- Link of a palletizing robot from shoulder to elbow, 1,250 mm between axes.
- Datum: shoulder axis; x rearward, y along the axis, z to the elbow.
- Reducer outputs, 270 mm across with twelve M16 threads on 210, end at y = 140 (shoulder) and y = 80 (elbow). The arm lies beyond them.
- The shoulder reducer's fixed case is 370 mm across up to y = 95, then 320 mm up to y = 127; its M12 screw heads, on 345, reach y = 107. The elbow reducer's case, which turns with the forearm, is 370 mm across up to y = 35, then 320 mm up to y = 67; its M12 screw heads, also on 345, reach y = 47.
- Counterbalance pin, 35 mm: x = 185, z = -43. Its 35 mm wide rod end centres on y = 320 and pulls 41 kN.
- Two M10 buffers push tangentially, 260 mm from the elbow axis, at 255° and 297° from x toward z, y = 58.
- Zeroing: notch at radius 240, 222°, y = 62; M12 gauge at the elbow, radius 212, 166°, y = 130.
- Harness enters and leaves on the far side through 290 mm covers, six M6 on 272. Two leads leave forward near z = 965.
- Bending up to 10.6 kN m.
- 300 yearly.

Bending and a protected harness both call for a closed box. I cast it hollow in ductile iron, which gives stiffness and takes threads well; a welded box would need separate machined ends.

The shaft has 11 mm walls. At z = 900 it is about 261 × 164 mm, and even the full 10.6 kN m makes only about 20 MPa there, away from holes. Stiffness therefore has ample section.

Each end has a 32 mm web behind a 270 mm seat, 6 mm deep. The M16 screws go in from the far side through a 254 mm pocket, which the cover then closes. The foot widens to 450 mm, and its 386 mm recess clears the reducer's case by 8 mm all round.

The counterbalance pin sits in a boss 70 mm deep, bored 35 mm. Its face stops at y = 302.5, so the 41 kN acts only 17.5 mm out. Two drafted lugs bring the buffers to y = 58. A 46 mm hole lets the two leads out forward. The leads would chafe on sharp edges as the elbow swings, so both edges are rounded to 3 mm and open out to about 53 mm at the wall's faces.

CAD program (CadQuery, mm):

```python
"""Lower arm."""

import math
import cadquery as cq

UP = (0, 0, 1)
NEAR = (0, -1, 0)
FAR = (0, 1, 0)
REAR = (1, 0, 0)
FRONT = (-1, 0, 0)
STOCK = 3  # machining stock on castings
LEAD = 0.8  # lead-in chamfer of seats and spigots
PITCH = {3: 0.5, 4: 0.7, 5: 0.8, 6: 1, 8: 1.25, 10: 1.5, 12: 1.75, 16: 2, 20: 2.5, 24: 3}
CLEARANCE = {3: 3.4, 4: 4.5, 5: 5.5, 6: 6.6, 8: 9, 10: 11, 12: 13.5, 16: 17.5, 20: 22, 24: 26}
LOWER_ARM = 1250
LEAN = 3


def polar(r, angle, x=0, z=0):
    return x + r * math.cos(math.radians(angle)), z + r * math.sin(math.radians(angle))


GEAR_OUT, GEAR_OUT_SCREWS = (270, 75), (210, 12, 16)
BARREL_Y = (-277, 45)
SHELF_Y = (0, 20, 156)
ADAPTER_T = 20
SHOULDER_GEAR_Y = BARREL_Y[1] + ADAPTER_T
ARM_SIDE = [(-206, 0), (-158, 170, 400), (-95, 900, 1200), (-99, 1100, 300), (-160, 1250), (164, 1250), (171, 290, 220), (224, 130, 200), (218, 0)]
ARM_BACK, ARM_EDGES = [(77, -20), (283, -20), (253, 1270), (98, 1270), (98, 282, 110), (77, 226, 110)], (16, 30)
ARM_WALL, FOOT_D, FOOT_Y, FOOT_RECESS, HEAD_OD, HEAD_Y = 11, 450, (72, 288), 386, 332, 260
ARM_POCKET, ARM_WEB, OUTPUT_RECESS = 254, 32, 6
ARM_COVER_D = 290
ARM_COVER_SCREWS = (272, 6, 6)
ARM_HOLE, ARM_HOLE_D, ARM_BOSS, ARM_LEAD_PORT = (40, 796), 46, (40, 925), (-100, 170, 965)
STOP_R, STOP_ANGLES, STOP_Y = 260, (255, 297), 58  # the elbow's front and rear buffer, about its axis
BUFFER_M = 10
BUFFER_LUGS = [([(-20, 1042), (-16, 984)], [(-6, 1050), (2, 910)], 312), ([(72, 1040), (88, 996)], [(40, 1044), (62, 972)], 305)]  # the back of each lug at its top and at its foot, and how far out its foot runs
GAUGE_M, GAUGE_BORE, GAUGE_REACH, GAUGE_GAP, NOTCH_D = 12, 8, 60, 2, 4
SHOULDER_NOTCH = (240, 225)
ELBOW_NOTCH = (212, 169)
ELBOW_GEAR_Y = 5
BALANCE_Y = 320
CRANK_R = 190
CRANK_ANGLE = -13
CRANK_BOSS = 70
BALANCE_PIN = (35, 100)
ROD_END_W = 35


def at(x=0, y=0, z=0, up=UP):
    return cq.Location(cq.Plane((x, y, z), FAR if abs(up[0]) == 1 else REAR, up))


def across(point, y, up=NEAR):
    """A place on a joint's axis, given by its (x, z)."""
    return at(point[0], y, point[1], up)


def tilt(angle):
    return cq.Location((0, 0, 0), (0, 1, 0), angle)


def contour(plane, points):
    """A closed wire through (u, v) or (u, v, corner radius); a radius shrinks to the room that it has."""
    spots, corners = [cq.Vector(p[0], p[1]) for p in points], []
    for k, p in enumerate(spots):
        if len(points[k]) < 3:
            corners.append([p])
            continue
        a, b = spots[k - 1] - p, spots[(k + 1) % len(spots)] - p
        half = a.getAngle(b) / 2
        back = min(points[k][2] / math.tan(half), 0.49 * a.Length, 0.49 * b.Length)
        r, a, b = back * math.tan(half), a.normalized(), b.normalized()
        corners.append([p + a * back, p + (a + b).normalized() * (r / math.sin(half) - r), p + b * back])
    outline = plane.moveTo(corners[-1][-1].x, corners[-1][-1].y)
    for start, *arc in corners:
        outline = outline.lineTo(start.x, start.y)
        if arc:
            outline = outline.threePointArc(*arc)
    return outline.close()


def slab(points, y0, y1):
    """A side outline, from y0 to y1."""
    return contour(cq.Workplane("XZ", origin=(0, y1, 0)), points).extrude(y1 - y0)


def spun(points, place=cq.Location()):
    """A profile of (radius, z), revolved about z."""
    plane = cq.Plane(place * cq.Location(cq.Plane.named("XZ")))
    return contour(cq.Workplane(plane), points).revolve(360, (0, 0, 0), (0, 1, 0))


def drum(d, z0, z1, place):
    return cq.Workplane(cq.Plane(place)).workplane(offset=z0).circle(d / 2).extrude(z1 - z0)


def bevelled(d, z0, z1, edge, place):
    return spun([(0, z0), (d / 2 - edge, z0), (d / 2, z0 + edge), (d / 2, z1 - edge), (d / 2 - edge, z1), (0, z1)], place)


def mound(foot, top):
    """A drafted lug from one outline to another with as many corners; each is (points, y)."""
    return cq.Solid.makeLoft([contour(cq.Workplane("XZ", origin=(0, y, 0)), points).val() for points, y in (foot, top)], True)


def tapped(m, depth, place=cq.Location()):
    """A blind tapped hole, with the drill that goes first."""
    core, deep = round(m - PITCH[m] + 1e-6, 1), depth + 3 * PITCH[m]
    return spun([(0, 0.01), (m / 2, 0.01), (m / 2, -depth), (core / 2, -depth), (core / 2, -deep), (0, -deep - 0.3 * core)], place)


def ear(root, r, angle, x, z):
    """The outline of a lug that carries a gauge cartridge or its notch at radius r."""
    return [(*polar(across_it, angle + 90, *polar(along, angle, x, z)), *corner) for along, across_it, *corner in ((root, -24), (r + 17, -16, 14), (r + 17, 16, 14), (root, 24))]


FOOT_AXIS, HEAD_AXIS = at(up=FAR), at(0, 0, LOWER_ARM, FAR)
FOOT_SEAT_Y, HEAD_SEAT_Y = SHOULDER_GEAR_Y + GEAR_OUT[1], ELBOW_GEAR_Y + GEAR_OUT[1]
CRANK = polar(CRANK_R, CRANK_ANGLE)
CRANK_FACE = across(CRANK, BALANCE_Y - ROD_END_W / 2, FAR)
CRANK_SCREW = across(polar(CRANK_R + 44, CRANK_ANGLE), 266, UP) * tilt(90 - CRANK_ANGLE)
ELBOW_BUFFERS = [across(polar(STOP_R, angle, 0, LOWER_ARM), STOP_Y, UP) * tilt(90 * way + 270 - angle) for angle, way in zip(STOP_ANGLES, (-1, 1))]
ELBOW_LEAD_PORT = at(*ARM_LEAD_PORT, FRONT)
NOTCH_PAD_Y = SHELF_Y[0] + GAUGE_REACH + GAUGE_GAP
NOTCH_PAD = across(polar(SHOULDER_NOTCH[0], SHOULDER_NOTCH[1] - LEAN), NOTCH_PAD_Y)
ELBOW_GAUGE_Y = STOP_Y + 10 + GAUGE_GAP + GAUGE_REACH
ELBOW_GAUGE = across(polar(ELBOW_NOTCH[0], ELBOW_NOTCH[1] - LEAN, 0, LOWER_ARM), ELBOW_GAUGE_Y, FAR)
ARM_ENDS = [(FOOT_AXIS, FOOT_SEAT_Y, FOOT_Y[1]), (HEAD_AXIS, HEAD_SEAT_Y, HEAD_Y)]


def arm_shaft(wall):
    """The box section between foot and head; with a wall, the room inside it."""
    middle = sum(FOOT_Y) / 2
    side = contour(cq.Workplane("XZ", origin=(0, 400 - wall, 0)), ARM_SIDE)
    if wall:
        side = side.offset2D(-wall, "intersection")
    back = [(y + math.copysign(wall, middle - y), *rest) for y, *rest in ARM_BACK]
    shaft = side.extrude(400 - 2 * wall).intersect(contour(cq.Workplane("YZ"), back).extrude(300, both=True))
    for far, r in enumerate(ARM_EDGES):
        rims = shaft.edges().filter(lambda e: e.BoundingBox().zlen > 0.5 and (e.Center().y > middle) == bool(far))
        shaft = rims.chamfer(0.6 * (r - wall)) if wall else rims.fillet(r)
    return shaft


def lower_arm_casting():
    room = (
        arm_shaft(ARM_WALL)
        .cut(drum(FOOT_RECESS + 2 * ARM_WALL + 6, 0, FOOT_SEAT_Y + ARM_WEB, FOOT_AXIS))
        .cut(drum(GEAR_OUT[0] + 24, 0, HEAD_SEAT_Y + ARM_WEB, HEAD_AXIS))
    )
    for axis, _, back in ARM_ENDS:
        room = room.cut(drum(ARM_COVER_D + 10, back - 26, back, axis))
    room = room.cut(drum(84, -CRANK_BOSS, 0, CRANK_FACE))

    arm = (
        arm_shaft(0)
        .union(spun([(0, FOOT_Y[0]), (FOOT_D / 2 - 4, FOOT_Y[0]), (FOOT_D / 2, FOOT_Y[0] + 4), (FOOT_D / 2 - 4, FOOT_Y[1] - 1, 30), (146.5, FOOT_Y[1] - 1), (146, FOOT_Y[1] + STOCK), (0, FOOT_Y[1] + STOCK)], FOOT_AXIS))
        .union(spun([(0, HEAD_SEAT_Y - OUTPUT_RECESS - STOCK), (HEAD_OD / 2 - 8, HEAD_SEAT_Y - OUTPUT_RECESS - STOCK), (HEAD_OD / 2, 104), (HEAD_OD / 2 - 1, HEAD_Y - 3, 12), (146.5, HEAD_Y - 3), (146, HEAD_Y + STOCK), (0, HEAD_Y + STOCK)], HEAD_AXIS))
        .union(drum(84, -CRANK_BOSS, STOCK, CRANK_FACE).edges("%CIRCLE").fillet(3))
    )
    for angle, (top, foot, reach) in zip(STOP_ANGLES, BUFFER_LUGS):
        lug = lambda back, inner, outer: [(*p, 6) for p in (polar(outer, angle, 0, LOWER_ARM), polar(inner, angle, 0, LOWER_ARM), *back)]
        arm = arm.union(mound((lug(foot, STOP_R - 58, reach), 104), (lug(top, STOP_R - 48, STOP_R + 26), STOP_Y - 20)))
    arm = (
        arm.union(slab(ear(212, SHOULDER_NOTCH[0], SHOULDER_NOTCH[1] - LEAN, 0, 0), NOTCH_PAD_Y, FOOT_Y[0] + 14))
        .union(slab(ear(140, ELBOW_NOTCH[0], ELBOW_NOTCH[1] - LEAN, 0, LOWER_ARM), 86, ELBOW_GAUGE_Y))
        .union(spun([(0, -106), (44, -106), (32, -88, 6), (0, -88)], across(ARM_BOSS, 0)))
        .cut(room)
        .cut(spun([(0, 0), (FOOT_RECESS / 2, 0), (FOOT_RECESS / 2, FOOT_SEAT_Y - OUTPUT_RECESS - STOCK - 4), (FOOT_RECESS / 2 - 4, FOOT_SEAT_Y - OUTPUT_RECESS - STOCK), (0, FOOT_SEAT_Y - OUTPUT_RECESS - STOCK)], FOOT_AXIS))
    )
    for axis, face, back in ARM_ENDS:
        arm = (
            arm.cut(drum(GEAR_OUT[0] - 8, 0, face - STOCK, axis))
            .cut(drum(150, 0, back, axis))
            .cut(drum(ARM_POCKET, face + ARM_WEB + STOCK, back + 9, axis))
        )
    r = ARM_HOLE_D / 2  # the port's edges are rounded and flared, so that the moving leads don't chafe
    return (
        arm.cut(bevelled(FOOT_D - 46, FOOT_SEAT_Y + ARM_WEB + 8, FOOT_Y[1] - 30, 10, FOOT_AXIS).cut(drum(84, -CRANK_BOSS, 0, CRANK_FACE)))
        .cut(drum(BALANCE_PIN[0] - 2 * STOCK, -CRANK_BOSS - 9, 9, CRANK_FACE))
        .cut(bevelled(HEAD_OD - 36, HEAD_SEAT_Y + ARM_WEB + 8, HEAD_Y - 32, 8, HEAD_AXIS))
        .cut(drum(ARM_HOLE_D, -125, -60, across(ARM_HOLE, 0)))
        .cut(spun([(0, -18), (r + 12, -18), (r, -13, 3), (r, -5, 3), (r + 12, 0), (0, 0)], ELBOW_LEAD_PORT))
    )


def machine_end(arm, axis, face, back):
    """The reducer's seat and screw holes, and the cover's face and threads."""
    rim, r = face - OUTPUT_RECESS, GEAR_OUT[0] / 2
    pcd, n, m = GEAR_OUT_SCREWS
    screws = cq.Workplane(cq.Plane(axis)).workplane(offset=face).polarArray(pcd / 2, 180 / n, 360, n).circle(CLEARANCE[m] / 2).extrude(ARM_WEB)
    pcd, n, m = ARM_COVER_SCREWS
    thread = tapped(m, 14).val()
    threads = cq.Workplane(cq.Plane(axis)).workplane(offset=back).polarArray(pcd / 2, 30, 360, n).eachpoint(lambda loc: thread.moved(loc), True)
    return (
        arm.cut(drum(340, rim - STOCK, rim, axis))
        .cut(spun([(0, face), (r, face), (r, rim + LEAD), (r + LEAD, rim), (0, rim)], axis))
        .cut(drum(ARM_COVER_D + 4, back, back + STOCK, axis))
        .cut(drum(ARM_POCKET - 17, face + ARM_WEB, face + ARM_WEB + STOCK, axis))
        .cut(screws)
        .cut(threads)
    )


part = lower_arm_casting()
for end in ARM_ENDS:
    part = machine_end(part, *end)

# the balancer's pin: a faced boss with a reamed, countersunk bore and a locking screw
pin_r, drill = BALANCE_PIN[0] / 2, BALANCE_PIN[0] - 0.5
part = (
    part.cut(drum(86, 0, STOCK, CRANK_FACE))
    .cut(spun([(0, 0.01), (pin_r + 0.5, 0.01), (pin_r + 0.5, 0), (pin_r, -0.5), (pin_r, -CRANK_BOSS), (drill / 2, -CRANK_BOSS), (0, -CRANK_BOSS - 0.3 * drill)], CRANK_FACE))
    .cut(drum(10, -32, 0.01, CRANK_SCREW))
)

for place in ELBOW_BUFFERS:
    part = part.cut(tapped(BUFFER_M, 18, place))

# the gauge cartridge's hole at the elbow, and the notch at the shoulder
part = (
    part.cut(tapped(GAUGE_M, 16, ELBOW_GAUGE))
    .cut(drum(GAUGE_BORE, -44, 0.01, ELBOW_GAUGE))
    .cut(spun([(0, 0.01), (NOTCH_D / 2, 0.01), (NOTCH_D / 2, -1), (0, -1 - 0.3 * NOTCH_D)], NOTCH_PAD))
)

result = part
```
